A thin cleaning stem sticks out of a pen's nozzle and needs a sheath that steps back by itself when the pen meets an adapter. Datum: the nozzle's front face, x forward, in mm.
- Nozzle: face 4.2 across; socket 2.95 bore, 14.5 deep; a slot through one wall, 1.2 wide, from x −10.7 to −4.0.
- Spring in the socket: 2.5 outside, 4 long when the sheath is back, 0.3 to 0.8 N. Travel 5.5, and it must not fall out.
- Stem: 1.2 across, sliding and turning inside. It is fitted after the sheath.
- Adapter: port 4.69 square, with a sleeve holder 2.9 across inside. The sheath has to centre on the holder and seat there, 1.3 in front of the nozzle's face.
- It passes 50 N from holder to nozzle.
- 200,000 pieces a year.

Seating and sliding are split between a collar and a shank, in one acetal moulding. The collar is 4.3 mm across and 2 mm long, free in the 4.69 mm port. Its front has a 3.05 mm cup, 0.7 mm deep with a flared mouth, that finds the 2.9 mm holder. Pushed back, the collar lands on the nozzle's face with about 6.4 mm², so 50 N gives 8 MPa.

The shank is 2.8 mm across and 10.5 mm long, which leaves 4 mm of socket for the spring. Its last 5 mm are split, and one leg carries a barb 0.35 mm high. The legs close as the tip is pushed in, while the stem isn't there yet, and the barb springs into the slot. From its front face at x −9.5 to the slot's end is 5.5 mm, the travel.

The bore is 1.3 mm at the front and widens to the rear, with a flare that leads the stem in.

CAD program (FreeCAD, mm):

```python
"""Guide tip. Sprung sheath: it covers the stem until the adapter pushes it back."""

import FreeCAD as App
import Part
from FreeCAD import Vector

PLAY = 0.1  # on the stem's diameter at the bore's front, and twice this toward the rear
HEAD_D = 1.2  # enters the 1.25 sleeve of an LC adapter, IEC 61754-20
GUIDE_D, GUIDE_L = 4.3, 2
CUP_D, CUP_DEPTH = 3.05, 0.7  # centres on the 2.9 sleeve holder of an LC adapter, IEC 61754-20
SHANK_D = 2.8
SHANK_L = 10.5
SPLIT_L = 5
BARB_L = 1
BARB_H = 0.35
GUIDE_BORE = [(GUIDE_L, CUP_D + 0.5), (GUIDE_L - CUP_DEPTH / 2, CUP_D), (GUIDE_L - CUP_DEPTH, CUP_D), (GUIDE_L - CUP_DEPTH, HEAD_D + PLAY),
              (0.5 - SHANK_L, HEAD_D + 2 * PLAY), (-SHANK_L, 1.9)]


def profile(points):
    """Half section about X through (x, diameter) points."""
    vectors = [Vector(x, d / 2, 0) for x, d in points]
    return Part.Face(Part.makePolygon(vectors + vectors[:1]))


r, hook = SHANK_D / 2, BARB_L - SHANK_L
body = profile([(-SHANK_L, SHANK_D - 0.2), (0.3 - SHANK_L, SHANK_D), (0, SHANK_D), (0, GUIDE_D - 0.2), (0.2, GUIDE_D),
                (GUIDE_L - 0.3, GUIDE_D), (GUIDE_L, GUIDE_D - 0.2), *GUIDE_BORE]).revolve(Vector(0, 0, 0), Vector(1, 0, 0), 360)

# The shank's end is split, and one leg has a barb
barb_points = [Vector(x, -0.5, z) for x, z in [(-SHANK_L, 0.4 - r), (-SHANK_L, 0.1 - r), (hook - 0.2, -r - BARB_H),
                                               (hook, -r - BARB_H), (hook, 0.4 - r)]]
barb = Part.Face(Part.makePolygon(barb_points + barb_points[:1])).extrude(Vector(0, 1, 0))
split = Part.makeBox(SPLIT_L, GUIDE_D, 0.6, Vector(-SHANK_L, -GUIDE_D / 2, -0.3))

result = body.fuse(barb).cut(split).removeSplitter()
Part.show(result)
```
